We need 40 covers a year for an instrument case that stands in a control cabinet and is wiped with a damp cloth. Sizes are in mm from the underside, mid-width, at the front panel's outer face: x back, z up.

The case has a panel at each end, 162 over their outer faces. Both are 218.6 wide from z 4.5 to 54.8, then 214 wide up to z 59.3. The floor's underside is at z 0 and its edges at y ±93.6. Beside it, two flanges with their undersides at z 0.91 run flat from y ±94 to ±107, with M3 threads at x 32.5 and 129.5, y ±101.5.

The cover slides on from the front, ends flush with the floor and earths through the flanges. Controls stand up to 6 in front of the panel, and things dragged over the top must miss them. Neighbouring units leave 250 across. Mass: 0.6 kg at most.

Sliding on from the front and clamping from below calls for a C section: a top, two sides and two returns. Four brake bends in laser-cut galvanised steel make it, all at 3 mm inside radius, with a powder coat for wiping.

At 0.91 thick it weighs about 0.44 kg; 1.5 sheet would come to 0.73, over the limit. Outside it is 222 x 61, which leaves 0.8 to the panels at the sides and top for bend errors and paint.

The returns are 17 wide. They stop 0.4 short of the floor's edge and overlap each flange by 13, which gives the earth contact its area. Powder coat insulates, so the returns' upper faces are masked before coating at x 25.5 to 136.5, y ±94 to ±107, where they meet the flanges' bare undersides. The screw holes are 4.0, so an M3 screw has 0.5 of play each way.

The top runs 9 in front of the panel, 3 past the furthest control. From this hood the side edges slope back at about 10° to meet the panel's plane near the bottom, with a 20 mm radius at the corner.

CAD program (build123d, mm):

```python
"""Cover."""

from build123d import *

WIDTH, DEPTH, HEIGHT = 222, 162, 61
COVER_T, COVER_R, RETURN = 0.91, 3, 17
HOOD, HOOD_LIP, HOOD_R = 9, 7, 20
COVER_BEND = COVER_R + COVER_T
COVER_HOLE = 4
COVER_SCREW_X, COVER_SCREW_Y = (32.5, 129.5), 101.5
COVER_SCREWS = [(x, s * COVER_SCREW_Y) for x in COVER_SCREW_X for s in (-1, 1)]

with BuildPart() as cover:
    with BuildSketch(Plane.YZ.offset(-HOOD)):
        with Locations((0, HEIGHT / 2)):
            RectangleRounded(WIDTH, HEIGHT, COVER_BEND)
            RectangleRounded(WIDTH - 2 * COVER_T, HEIGHT - 2 * COVER_T, COVER_R, mode=Mode.SUBTRACT)
        Rectangle(WIDTH - 2 * RETURN, 2 * COVER_BEND, mode=Mode.SUBTRACT)
    extrude(amount=HOOD + DEPTH)
    with BuildSketch(Plane.XZ) as side:
        Polygon((0, 0), (DEPTH, 0), (DEPTH, HEIGHT), (-HOOD, HEIGHT), (-HOOD, HEIGHT - HOOD_LIP), (0, COVER_BEND), align=None)
        fillet(side.vertices().sort_by_distance((-HOOD, HEIGHT - HOOD_LIP))[0], HOOD_R)
    extrude(amount=WIDTH, both=True, mode=Mode.INTERSECT)
    with Locations(COVER_SCREWS):
        Cylinder(COVER_HOLE / 2, 2 * COVER_BEND, mode=Mode.SUBTRACT)

result = cover.part
```
